- Job: carries the two swivel casters at one end of a driverless vehicle's welded steel chassis, and the cable distribution box above them.
- Datum: vehicle centre and floor; "ahead" means toward this end.
- Casters: mounting faces 128 mm above the floor, swivel axes 375 mm ahead and 280 mm to each side. Their 4 mm top plates take M8 screws on 105 mm (fore-aft) x 80 mm.
- Load: up to 1.5 kN on each caster, whose wheel trails 36 mm behind its swivel axis.
- Chassis walls: side walls' inner faces 397 mm to each side, end wall's inner face 467 mm ahead. A 3 mm bulkhead stands on this part, 297 to 300 mm ahead, over the full width.
- Distribution box: base 54 x 150 mm, centred 372 mm ahead; M4 screws 66 mm to each side.
- Cables drop past the part 340 to 450 mm ahead, 100 to 172 mm off centre on both sides; one more passes on the centre line, 445 mm ahead.
- Cable holders: up to six, stuck to this part's underside 306 mm ahead, 100 to 172 mm off centre; feet 25 mm (fore-aft) x 15 mm.
- Indoor use; 40 a year.

Two casters, a box and a bulkhead all want a flat face at one height, so I make one flat plate, laser cut from S235 and welded to the walls. It is 8 mm thick: an M8 x 12 screw passes the caster's 4 mm plate and still finds 8 mm of thread, without nuts.

Each corner is a pad about 175 x 182 mm. If only the side wall held it, 1.5 kN at 117 + 36 = 153 mm would give about 120 MPa at the wall. The end wall and bulkhead share the load, so the real stress is lower.

Between the pads the plate shrinks to a 28 mm strip under the bulkhead, just wide enough for the cable holders' 25 mm feet. A tongue 160 mm wide carries the box, with tapped M4 holes. The open bays beside the tongue let the cables drop through. Inner corners are rounded at 12 mm. The plate is powder coated with the finished chassis.

CAD program (build123d, mm):

```python
"""Caster plate. A pad in each corner, a strip under the bulkhead and a tongue for the plug box; cables drop through the bays between."""

from itertools import pairwise
from build123d import *

WALL = 3
CORE_X = 470
CORE_Y = 400
INNER_Y = CORE_Y - WALL
CASTER_X = 375
CASTER_Y = 280
CASTER_H = 128
CASTER_HOLES = (105, 80)
PAD_T, PAD_Y, STRIP_X, STRIP_W, TONGUE_Y = 8, 215, 306, 28, 80  # caster plate
PLUG_BOX_X = 372
PLUG_BOX = (54, 150, 18)
PLUG_BOX_SCREW = 66


def level(z):
    """Sketch in x and y; the normal points up."""
    return Plane.XY.offset(z)


def grid(width, height, u=0, v=0):
    return [(u + i * width / 2, v + j * height / 2) for i in (-1, 1) for j in (-1, 1)]


def pad(plane, size, spots=((0, 0),), r=0):
    """Rectangles of one size about their centres."""
    with BuildSketch(plane) as sketch:
        with Locations(*spots):
            RectangleRounded(*size[:2], r) if r else Rectangle(*size[:2])
    return sketch.sketch


def outline(plane, corners):
    """A polygon; a corner (u, v, r) is rounded."""
    if sum(a[0] * b[1] - a[1] * b[0] for a, b in pairwise([*corners, corners[0]])) < 0:
        corners = corners[::-1]
    with BuildSketch(plane) as sketch:
        Polygon(*(c[:2] for c in corners), align=None)
        for u, v, r in (c for c in corners if len(c) == 3):
            fillet(sketch.vertices().sort_by_distance((u, v, 0))[0], r)
    return sketch.sketch


def drill(plane, spots, d, depth):
    """Holes at the spots of a plane, reaching depth to both sides of it."""
    with Locations(plane), Locations(*spots):
        Hole(d / 2, depth)


CASTERS = grid(2 * CASTER_X, 2 * CASTER_Y)
CASTER_SCREWS = [spot for y in (-CASTER_Y, CASTER_Y) for spot in grid(*CASTER_HOLES, -CASTER_X, y)]

base, wall, back, front, tip = level(CASTER_H), WALL - CORE_X, STRIP_W / 2 - STRIP_X, -STRIP_W / 2 - STRIP_X, -PLUG_BOX_X - PLUG_BOX[0] / 2
half = [(back, INNER_Y), (wall, INNER_Y, 8), (wall, PAD_Y), (front, PAD_Y, 12), (front, TONGUE_Y, 12), (tip, TONGUE_Y, 8)]
with BuildPart() as part:
    extrude(outline(base, [*half, *((c[0], -c[1], *c[2:]) for c in half[::-1])]), PAD_T)
    extrude(pad(base, (50, 100), [((front + tip) / 2, 0)], 12), PAD_T, mode=Mode.SUBTRACT)
    drill(base, CASTERS[:2], 60, PAD_T)
    drill(base, CASTER_SCREWS, 8, PAD_T)
    drill(base, [(-PLUG_BOX_X, y) for y in (-PLUG_BOX_SCREW, PLUG_BOX_SCREW)], 4, PAD_T)

result = part.part
```
